Between the two left wheels of a pool cleaner, a cover closes the track bay, keeps the track's free runs in line and carries a foam float. Taking the floor midway between the axles, on the cleaner's centre plane, as datum (x outward, y rearward, z up), the wheel discs are 76.5 mm in radius at y ±158, z 83; the track lies from x 152 to 184, with teeth whose tips run 74 mm above and below z 83. The chassis offers four lugs, 8 mm wide and reaching from x 134 to 145.5, with undersides at (y, z) = (-30, 15), (72, 15), (-57, 139) and (45, 139), each taking a 3.5 mm thread-forming screw from below at x 141.5. The float fills x 150 to 174, is notched at least 14 mm wide in line with each lug, and has holes at y -45 and 15, z 83, which widen from 4.4 mm at x 150 to 4.9 mm at x 174. Expect sun, chlorinated water and 50,000 covers a year.

The cover is a 2.5 mm plate of ASA, which stands the sun, injection moulded and drawn sideways. Its outer face lies at x 187, and its ends curve at 78 mm radius round the axles, 1.5 mm clear of the discs.

The lugs are some 40 mm inboard, so four tongues reach in to them. Each is a channel that takes a lug between its sides with 0.2 mm of play each way. Its 2.4 mm floor is pulled up against the lug by the screw. The channel shape stiffens a long, thin arm and still draws along x; only the screw holes need slides.

Two ribs, 16 mm deep, run beside the track's teeth with 1.5 mm to spare, and catch a run that sags inward. Tapered pegs, 5.5 mm (front) and 5.4 mm (rear) at the root, wedge into the float's holes. The outer face has a hollow that deepens to about 9 mm toward the rear, and an opening of 30 x 11 mm. The opening's middle lies at z 136, which leaves 2 mm of land between the two at the opening's lower rear corner. If it lay 2 mm lower, the land would run out to nothing there, and leave a sharp edge that moulds badly. The model starts both pegs at the plate's inner face, 5.6 mm across, but the hollow cuts that end away, and its wall buries the next 2.5 mm.

The model, in CadQuery:

```python
"""Left cover."""

import math
import cadquery as cq

DRAFT = 1
LEAST_DRAFT = math.tan(math.radians(0.6))
SIDES = (1, -1)
CLEAR = {2.9: 3.2, 3.5: 3.9, 4.2: 4.6}
AXLE_Y, AXLE_Z = 158, 83
COVER_X, COVER_WALL, COVER_HALF_H, COVER_ARC_R, COVER_END_Y = 187, 2.5, 77, 78, 128
SCOOP = [(-76, 124), (77, 136), (69, 98), (50, 72), (25, 60), (-68, 49)]
SCOOP_FLOOR = [(-72, 122), (46, 130), (39, 103), (28, 86), (11, 77), (-64, 55)]
SCOOP_DEEP = 9
PORT_Y, PORT_Z, PORT_W, PORT_H = -31, 136, 30, 11  # leaves 2 mm of land above the scoop
COVER_LUGS = [(-30, 15), (72, 15), (-57, 139), (45, 139)]
LUG_X = 141.5
LUG_HALF = 4
FLOAT_PEGS = [(y, AXLE_Z) for y in (-45, 15)]
FLOAT_IN = 150
TUB_X = 134


def offset_line(points, depth):
    """A closed plane run of points moved to its right by depth."""
    points = [cq.Vector(*p) for p in points]
    moved = []
    for before, p, after in zip(points[-1:] + points, points, points[1:] + points[:1]):
        t = (after - before).normalized()
        moved.append(p + cq.Vector(t.y, -t.x) * depth)
    return moved


def scoop(grow):
    """The sculpted hollow, which deepens toward the rear."""
    def ring(points, plane):
        wire = cq.Wire.makePolygon(offset_line(points, -0.8 * grow), close=True)
        corners = [v for v in wire.Vertices() if v.X > 0 and v.Y < 110]
        return wire.fillet2D(30, corners).moved(cq.Location(plane))
    front, rear = SCOOP_FLOOR[0][0], SCOOP_FLOOR[1][0]
    tilt = math.atan2(SCOOP_DEEP - 0.8, rear - front)
    floor = cq.Plane(
        origin=(COVER_X - 0.8 - grow + front * math.tan(tilt), 0, 0),
        xDir=(-math.sin(tilt), math.cos(tilt), 0),
        normal=(math.cos(tilt), math.sin(tilt), 0),
    )
    mouth = cq.Plane.named("YZ", origin=(COVER_X + 0.1 - 0.9 * grow, 0, 0))
    return cq.Solid.makeLoft([ring(SCOOP_FLOOR, floor), ring(SCOOP, mouth)], True)


def tongue(y, z):
    """A channel that reaches over to a lug of the chassis, and is screwed to it from below.."""
    tip, root, half = TUB_X + 0.1, COVER_X - COVER_WALL, LUG_HALF + 0.2

    def section(grow):
        side = [(half + 1.6 + grow, -2.4 - grow), (half + 1.6 + grow, 6 + grow), (half - grow, 6 + grow), (half - grow, grow)]
        return [(s * u, v) for s in SIDES for u, v in side[::s]]

    channel = (
        cq.Workplane("YZ", origin=(tip, y, z))
        .polyline(section(0)).close()
        .workplane(offset=root - tip)
        .polyline(section((root - tip) * LEAST_DRAFT)).close()
        .loft(ruled=True)
    )
    hole = cq.Workplane("XY", origin=(LUG_X, y, z - 1.2)).circle(CLEAR[3.5] / 2).extrude(2, both=True)
    return channel.cut(hole)


def rounded(width, height, radius):
    return cq.Sketch().rect(width, height).vertices().fillet(radius)


inside = COVER_X - COVER_WALL
cover = (
    cq.Workplane("YZ", origin=(inside, 0, AXLE_Z))
    .rect(2 * COVER_END_Y, 2 * COVER_HALF_H)
    .extrude(COVER_WALL)
    .pushPoints([(AXLE_Y, 0), (-AXLE_Y, 0)])
    .circle(COVER_ARC_R)
    .cutBlind(COVER_WALL)
    .union(scoop(COVER_WALL))
)

# ribs that guide the track's runs, tongues, and pegs for the float
for s in SIDES:
    cover = cover.union(
        cq.Workplane("YZ", origin=(inside, 0, AXLE_Z + s * 71.5)).rect(224, 2).extrude(-16, taper=DRAFT)
    )
for y, z in COVER_LUGS:
    cover = cover.union(tongue(y, z))
for y, z in FLOAT_PEGS:
    cover = cover.union(
        cq.Workplane("YZ", origin=(inside, y, z)).circle(5.6 / 2).extrude(FLOAT_IN + 6 - inside, taper=DRAFT)
    )
cover = cover.union(
    cq.Workplane("YZ", origin=(inside, PORT_Y, PORT_Z))
    .placeSketch(rounded(PORT_W + 3.6, PORT_H + 3.6, 3))
    .extrude(-8, taper=DRAFT)
)

cover = cover.cut(cq.Workplane(obj=scoop(0)))
cover = cover.cut(
    cq.Workplane("YZ", origin=(COVER_X + 1, PORT_Y, PORT_Z))
    .placeSketch(rounded(PORT_W, PORT_H, 1.5))
    .extrude(inside - 9 - (COVER_X + 1), taper=DRAFT)
)

result = cover
```
